A handwheel turns a steel spindle that does not rise, and this nut turns that into 78 mm of stem travel in a vacuum valve. It works on the air side, greased, and must not let the stem twist.

- Spindle: Tr16 x 4, left hand.
- Housing: aluminium, bore Ø42 mm, with a keyway 8 mm wide reaching 24 mm from the axis. The bore guides the nut.
- Stem head: Ø36 x 7 mm, with four M3 threads on a Ø30 mm circle, 60° and 120° to either side of the keyway. On its axis is a Ø20 mm socket that ends 17 mm below the head's top.
- Open stop: the spindle's collar, face Ø20 mm, must meet the nut 4 mm above the stem head's top.

Normal thrust is 1 kN. A person forcing the wheel with 10 N m makes up to 8.2 kN at the shut end and 5.1 kN at the open end. The drive gets hot during a 150 °C bake. Order quantity is 600 a year, one per valve.

The nut slides on a steel thread and in an aluminium bore, so it is CuSn12 bronze, turned, with the lug milled.

Most of the thread sits in a Ø19.8 mm barrel that drops 16 mm into the stem's socket. With the 4 mm flange this gives 20 mm of thread, about 15 mm of it full. At 8.2 kN the flanks bear 8,200 / (88 × 3.75) = 25 MPa.

The flange rests on the stem head, so closing thrust bypasses the four countersunk M3 screws. Their heads stay clear of the collar's face.

The flange is Ø41.92 mm, 0.08 mm under the bore. A 4.5 mm skirt round the stem head makes guide and lug 8.5 mm tall. The 7.9 mm wide lug takes 10,000 / 22.1 = 450 N, which is 18 MPa on the keyway. With the flange's 4 mm alone it would be 38 MPa.

Beside the lug the rim is cut flat. This leaves room for 2.1 mm root radii that end before the keyway begins.

CAD program (CadQuery, mm):

```python
"""Drive nut."""

from math import cos, radians, sin, sqrt, tan
import cadquery as cq

EDGE = 0.4
HOUSING_BORE = 42
SLIDE_D = HOUSING_BORE - 0.08
GUIDE_W, GUIDE_TO = 8, 24  # keyway in the bore
SCREW_D, LEAD, SCREW_ROOT, SCREW_TIP = 16, 4, 11.5, 1.4  # ISO 2904 Tr16x4 LH
NUT_D, NUT_L, NUT_ROOT, NUT_MOUTH = 19.8, 16, 16.5, 17
NUT_T, NUT_PCD, NUT_SINK = 4, 30, 6.72  # ISO 10642 M3
NUT_SCREWS = [(NUT_PCD / 2 * cos(radians(a)), NUT_PCD / 2 * sin(radians(a))) for a in (60, 120, 240, 300)]
SKIRT_L, SKIRT_BORE = 4.5, 36.2
LUG_W, LUG_TO, LUG_ROOT, LUG_R = GUIDE_W - 0.1, GUIDE_TO - 0.4, 18.5, 2.1  # takes the torque to the housing


def rod(d, height, z=0):
    return cq.Workplane("XY", origin=(0, 0, z)).circle(d / 2).extrude(height)


def screw_groove(root, crest):
    """One turn of the left-hand trapezoidal groove, between two radii."""
    mouth = SCREW_TIP / 2 + abs(crest - root) * tan(radians(15))
    turn = cq.Wire.makeHelix(LEAD, LEAD, root, lefthand=True)
    return (
        cq.Workplane("XZ")
        .polyline([(root, -SCREW_TIP / 2), (crest, -mouth), (crest, mouth), (root, SCREW_TIP / 2)])
        .close()
        .sweep(turn, isFrenet=True)
    )


def nut_outline(z):
    side = LUG_W / 2
    flat = sqrt((SLIDE_D / 2) ** 2 - LUG_ROOT**2)
    return (
        cq.Workplane("XY", origin=(0, 0, z))
        .moveTo(LUG_TO, -side)
        .lineTo(LUG_TO, side)
        .lineTo(LUG_ROOT + LUG_R, side)
        .tangentArcPoint((LUG_ROOT, side + LUG_R), relative=False)
        .lineTo(LUG_ROOT, flat)
        .threePointArc((-SLIDE_D / 2, 0), (LUG_ROOT, -flat))
        .lineTo(LUG_ROOT, -side - LUG_R)
        .tangentArcPoint((LUG_ROOT + LUG_R, -side), relative=False)
        .close()
    )


mouth = cq.Workplane(obj=cq.Solid.makeCone(NUT_MOUTH / 2, 0, NUT_MOUTH / 2))

p = (
    nut_outline(-SKIRT_L)
    .extrude(SKIRT_L + NUT_T)
    .cut(rod(SKIRT_BORE, -SKIRT_L))  # takes the stem head
    .union(rod(NUT_D, -NUT_L).faces("<Z").edges().chamfer(EDGE))
    .cut(rod(SCREW_D - LEAD, NUT_L + NUT_T, -NUT_L))
    .cut(mouth.translate((0, 0, -NUT_L)))
    .cut(mouth.rotate((0, 0, 0), (1, 0, 0), 180).translate((0, 0, NUT_T)))
)

groove = screw_groove(NUT_ROOT / 2, SCREW_ROOT / 2)
middle = (NUT_T - NUT_L - LEAD) / 2
for z in sorted(range(-NUT_L - LEAD, NUT_T + LEAD, LEAD), key=lambda z: abs(z - middle)):
    p = p.cut(groove.translate((0, 0, z)))

result = (
    p.copyWorkplane(cq.Workplane("XY", origin=(0, 0, NUT_T)))
    .pushPoints(NUT_SCREWS)
    .cskHole(3.4, NUT_SINK, 90)
)
```
